Air on this piston pulls a pump's bellows back. 300 a year. Lengths run rearward from the cylinder's end wall, with the piston at its front stop on that wall.

- Stroke 27 mm, 26 million a year; air 0.2 to 0.4 MPa in front. At least 500 N is needed on 0.2 MPa.
- Cylinder: bore 75.6 mm. It holds a guide band, 75 mm inside, at 27 to 32.6 mm, and a 3 mm O-ring in an 80 mm groove at 34 to 38 mm. At the rear stop the cover allows 68 mm.
- On the wall: a retainer 53 mm across, and a bush 29.5 mm across that stands 22.5 mm high.
- Shaft: 19.9 mm, shoulder at 24 mm, then a pin of 11.96 mm, a 20 mm washer and an M10 nut. An O-ring 12 x 1.5 mm seals at the shoulder.
- At the front stop the shaft pulls forward with 3.4 kN.
- Rear face: a sensor flag on two M3 screws, 26 and 33 mm above the axis.
- It must be removable for service.

Guide band and seal sit in the cylinder, so the piston can be a plain turned drum. Aluminium 6061-T6 keeps it light, and anodising gives the seal a hard surface that wears slowly.

At 74.9 mm it yields (74.9² - 19.9²) x π/4 x 0.2 = 820 N. The length of 40 mm follows from the stroke: at the rear stop the front edge is level with the start of the guide band, and at the front stop 2 mm remain behind the seal.

A cup 56 mm wide and 24 mm deep passes over retainer and bush with 1.5 mm to spare. Its rim, 62 mm across, stands 0.5 mm proud and lands on the wall. Air can enter outside it and start the return.

The web is 8 mm thick. A counterbore 1.2 mm deep squeezes the shaft's O-ring by 20%.

A 44 mm recess gives a ring spanner room at the nut. Two M4 threads in the rear face take screws to pull the piston off.

The part in CadQuery (millimetres):

```python
"""Piston."""

import cadquery as cq

PISTON_D = 75
PIN_D = 12
PISTON_L, WEB_Z, WEB_T, PISTON_PLAY, CUP_D, LAND_D, RECESS_D = 40, 24, 8, 0.1, 56, 62, 44
PULLERS, PULLER_TAP = [(-30, 0), (30, 0)], (8, 10.5)  # two M4 screws draw the piston out
PISTON_OUTSIDE = [(LAND_D, 0), (LAND_D, 0.5), (PISTON_D - 1.2, 0.5), (PISTON_D - PISTON_PLAY, 1.5),
                  (PISTON_D - PISTON_PLAY, PISTON_L - 0.5), (PISTON_D - 1.2, PISTON_L)]
PISTON_FRONT = [(CUP_D, 0), (CUP_D, WEB_Z), (PIN_D + 4, WEB_Z), (PIN_D + 4, WEB_Z + 1.2), (PIN_D, WEB_Z + 1.2), (PIN_D, WEB_Z + WEB_T)]
PISTON_REAR = [(RECESS_D, WEB_Z + WEB_T), (RECESS_D, PISTON_L)]
FLAG_SCREWS, FLAG_TAP = [(0, 26), (0, 33)], (8, 10)
CORE = {3: 2.5, 4: 3.3}


def turned(outside, inside):
    """Revolves what lies between two outlines."""
    return (
        cq.Workplane("XZ")
        .polyline([(d / 2, z) for d, z in outside + inside[::-1]])
        .close()
        .revolve(360, (0, 0, 0), (0, 1, 0))
    )


def tapped(m, thread, depth):
    """A blind tapped hole toward -z, with the drill's point."""
    core = CORE[m]
    return turned(
        [(m, 1), (m, -thread), (core, -thread), (core, -depth)],
        [(0, 1), (0, -depth - 0.3 * core)],
    )


piston = turned(PISTON_OUTSIDE, PISTON_FRONT + PISTON_REAR)
for x, y in FLAG_SCREWS:
    piston = piston.cut(tapped(3, *FLAG_TAP).translate((x, y, PISTON_L)))
for x, y in PULLERS:
    piston = piston.cut(tapped(4, *PULLER_TAP).translate((x, y, PISTON_L)))

result = piston
```
